A hinged lamp door weighing about 35 g must stay shut through jolts of 5 g, snap closed by a push and open with a pull under 15 N. With the door's joint as datum, the barrel behind and the door ahead are both 30.5 mm in radius, and each ends in a rolled bead of 1.3 mm radius, centred 1.3 mm from the joint and 31.3 mm from the axis; the barrel has two 2.1 mm rivet holes, 27.5 and 32.5 mm behind the joint, in a strip only 8.5 mm wide between a side lens and air holes. The barrel is hot and wet by turns, the door is opened at every lighting, and 50,000 catches are needed a year.

A single leaf spring does the whole job without a pivot. I blank and bend it from 0.5 mm stainless 301 spring strip, which stands heat and rain. It is 8 mm wide, which is what the strip between the openings allows.

The leaf lies on the barrel at its rivets, then steps out to 33.3 mm radius and, with the door shut, clears both beads by about 0.7 mm. Its nose drops in front of the door's bead with a 60 degree hooking face. A 45 degree lead-in ahead of it lets the door push its own way in, so closing is easier than opening.

The nose has to lift about 2 mm over the bead, on top of 2 degrees of preload, which is about 1.0 mm. A leaf bent to the shape in which it sits on the shut door would only touch the bead, with no preload. So the model shows the free leaf, turned in by 2 degrees at the foot of its step, which sets its nose 1.0 mm further in. With the door open, the leaf then comes down just to the barrel's bead, which does no harm. From the nearer rivet the leaf is 32 mm long, so the stress is 3 x 190,000 x 0.5 x 3.0 / (2 x 32²) = 420 MPa over the full width. At the rivet hole only 5.9 mm of the 8 mm is left, which makes it 420 x 8 / 5.9 = 570 MPa, still low for spring strip. At 5 g the door pulls with only about 2 N. I expect it to open at about 8 N, to be tested.

The model, in CadQuery:

```python
"""Catch, drawn free, with its preload bent in.

x runs forward, with the door's joint at x = 62; y is the distance from the lamp's axis.
"""

from math import cos, radians, sin
import cadquery as cq

BODY_R = 30.5
RIVET_HOLE = 2.1
CATCH_T = 0.5
CATCH_WIDTH = 8
CATCH_BEND = 2
CATCH_TIP_R = 2
CATCH_PRELOAD = 2  # degrees that the free leaf is turned in from CATCH, its place on the shut door
CATCH_RIVETS_X = (29.5, 34.5)
CATCH_R = 33.4
HOOK_X, HOOK_LENGTH, HOOK_ANGLE = 63.6, 5, 60
NOSE_X, NOSE_R = HOOK_X + HOOK_LENGTH * cos(radians(HOOK_ANGLE)), CATCH_R - HOOK_LENGTH * sin(radians(HOOK_ANGLE))
CATCH = [(26.5, BODY_R), (38, BODY_R, CATCH_BEND + CATCH_T), (40.9, CATCH_R, CATCH_BEND), (HOOK_X, CATCH_R, CATCH_BEND),
         (NOSE_X, NOSE_R, CATCH_BEND + CATCH_T), (NOSE_X + 5, NOSE_R + 5)]


def line(corners, t=0):
    """Points of a line with rounded corners, moved t to its left: start, three for each arc, end."""
    points = [cq.Vector(*c[:2]) for c in corners]
    ways = [(b - a).normalized() for a, b in zip(points, points[1:])]

    def left(way):
        return cq.Vector(-way.y, way.x)

    path = [points[0] + left(ways[0]) * t]
    for corner, p, u, v in zip(corners[1:-1], points[1:-1], ways, ways[1:]):
        middle = (u + v).normalized()
        centre = p + (v - u).normalized() * (corner[2] / middle.dot(u))
        r = corner[2] if u.cross(v).z > 0 else -corner[2]
        path += [centre - left(way) * (r - t) for way in (u, middle, v)]
    path.append(points[-1] + left(ways[-1]) * t)
    return [(p.x, p.y) for p in path]


def band(corners, t):
    """The section of sheet, t thick, that lies left of a line."""
    near, far = line(corners), line(corners, t)[::-1]
    section = cq.Workplane("XY").moveTo(*near[0])
    for path in (near, far):
        for i in range(1, len(path) - 1, 3):
            section = section.lineTo(*path[i]).threePointArc(path[i + 1], path[i + 2])
        section = section.lineTo(*path[-1])
        if path is near:
            section = section.lineTo(*far[0])
    return section.close()


def preloaded(corners, angle):
    """The corners, turned inward about the second, at the foot of the step."""
    (x0, y0), c, s = corners[1][:2], cos(radians(angle)), sin(radians(angle))
    return corners[:1] + [(x0 + (x - x0) * c + (y - y0) * s, y0 + (y - y0) * c - (x - x0) * s, *rest)
                          for x, y, *rest in corners[1:]]


catch = band(preloaded(CATCH, CATCH_PRELOAD), CATCH_T).extrude(CATCH_WIDTH / 2, both=True)
catch = catch.faces(">X").edges("#Z").fillet(CATCH_TIP_R)

rivet_holes = (
    cq.Workplane("XZ", origin=(0, BODY_R, 0))
    .pushPoints([(x, 0) for x in CATCH_RIVETS_X])
    .circle(RIVET_HOLE / 2)
    .extrude(2 * CATCH_T, both=True)
)

result = catch.cut(rivet_holes)
```
